A copper stem, 17.9 mm across and 13.9 mm over two flats, slides 4 mm in and out of a vacuum switch, and this part guides it and keeps it from turning. From the outer face of the 37 mm steel plate that holds the part, an opening 22.3 mm in diameter and 18.3 mm across flats is 4.6 mm deep, followed by a bellows of 23 mm bore whose air must be free to breathe. The stem's shoulders wait at 32 mm and must be stopped after 6 mm of travel; its contact face, at 64 mm, may wander sideways by 0.3 mm at most. Stem temperatures run from -15 to 90 °C. The part is fitted last, from outside, and must leave the stem's end, 10 mm outside the plate, free for a spanner; 20,000 a year.

Glass-filled PBT slides on copper, moulds well at this volume and hardly swells with moisture. The part is a flange, 30.5 mm across and 2 mm thick, with a 26 mm sleeve whose tip is the stem's stop.

The sleeve is 22 mm in diameter and 18 mm across flats, with a wall of about 2 mm. It keys into the plate with 0.15 mm all round for epoxy, which must also hold the part when the stem hits the stop. A shallow well under the flange takes adhesive.

The outside has half a degree of draft. The same draft in the bore would open it by about 0.5 mm, so the bore is broached parallel, to 18 mm and 14 mm across flats. Its 0.1 mm play over about 27 mm between the lead-ins lets the contact wander by about 0.2 mm. Cold takes up part of that play. Heat adds to it, as PBT expands more than copper: across its fibres by about 60 millionths per K against 17, which over 18 mm and 70 K makes up to 0.05 mm. At 90 °C the contact could then wander by about 0.3 mm, all that is allowed. Both ends of the range need testing.

A groove, 3 mm wide and 0.6 mm deep, lets the bellows breathe. Both bore ends have lead-ins.

The model, in FreeCAD:

```python
"""Guide. Anti-twist bush with a parallel bore; its sleeve is keyed and bonded in the bellows plate."""

import math

import FreeCAD as App
import Part
from FreeCAD import Vector

STEM_D = 18
STEM_FLATS = 14
GUIDE_D, GUIDE_T, GUIDE_CHAMFER = 30.5, 2, 0.3
EJECTOR_D, EJECTOR_CIRCLE, EJECTOR_DEPTH = 4, 24.5, 0.1
SLEEVE_L, SLEEVE_T, LEAD_IN, SINK_DEPTH, DRAFT = 26, 2, 0.5, 1, 0.5
WELL_D, WELL_DEPTH, SLEEVE_ROOT_R, VENT_W, VENT_DEPTH = 26, 0.25, 0.5, 3, 0.6


def flatted(z, oversize=0):
    """The section of the guide's bore at height z, larger by oversize."""
    r = (STEM_D + oversize) / 2
    y = (STEM_FLATS + oversize) / 2
    x = math.sqrt(r**2 - y**2)
    a, b, c, d = Vector(x, -y, z), Vector(x, y, z), Vector(-x, y, z), Vector(-x, -y, z)
    return Part.Wire([
        Part.Arc(a, Vector(r, 0, z), b).toShape(),
        Part.LineSegment(b, c).toShape(),
        Part.Arc(c, Vector(-r, 0, z), d).toShape(),
        Part.LineSegment(d, a).toShape(),
    ])


def tapered(z, height, oversize, taper):
    """A flatted plug from z, up or down by height, that narrows by taper degrees a side."""
    narrowing = 2 * abs(height) * math.tan(math.radians(taper))
    return Part.makeLoft([flatted(z, oversize), flatted(z + height, oversize - narrowing)], True, True)


def guide_body():
    """Flange on z = 0 and sleeve below it, with a lead-in at each end and no bore yet."""
    body = Part.makeCylinder(GUIDE_D / 2, GUIDE_T)
    body = body.cut(Part.makeCone(WELL_D / 2, WELL_D / 2 - WELL_DEPTH, WELL_DEPTH))  # glue well
    sleeve = tapered(WELL_DEPTH, -(WELL_DEPTH + SLEEVE_L), 2 * SLEEVE_T, DRAFT)
    body = body.fuse(sleeve).removeSplitter()

    # the sleeve's outline on the well floor; the floor's outer rim is a closed circle
    root = [e for e in body.Edges if abs(e.CenterOfMass.z - WELL_DEPTH) < 1e-4 and not e.isClosed()]
    body = body.makeFillet(SLEEVE_ROOT_R, root)

    for z, depth, lead in ((-SLEEVE_L, SINK_DEPTH, LEAD_IN), (GUIDE_T, -SINK_DEPTH, GUIDE_CHAMFER)):
        body = body.cut(tapered(z, depth, 2 * lead, 45))
    for x in (-EJECTOR_CIRCLE / 2, EJECTOR_CIRCLE / 2):
        body = body.cut(Part.makeCylinder(EJECTOR_D / 2, EJECTOR_DEPTH, Vector(x, 0, GUIDE_T - EJECTOR_DEPTH)))
    return body


def guide_bore():
    """The stem's way, and behind it a groove through which the bellows breathes."""
    bore = Part.Face(flatted(-SLEEVE_L)).extrude(Vector(0, 0, 2 * SLEEVE_L))
    vent = Part.makeBox(VENT_W, 2 * VENT_DEPTH, 2 * SLEEVE_L,
                        Vector(-VENT_W / 2, STEM_FLATS / 2 - VENT_DEPTH, -SLEEVE_L))
    return bore.fuse(vent).removeSplitter()


result = guide_body().cut(guide_bore())
Part.show(result)
```
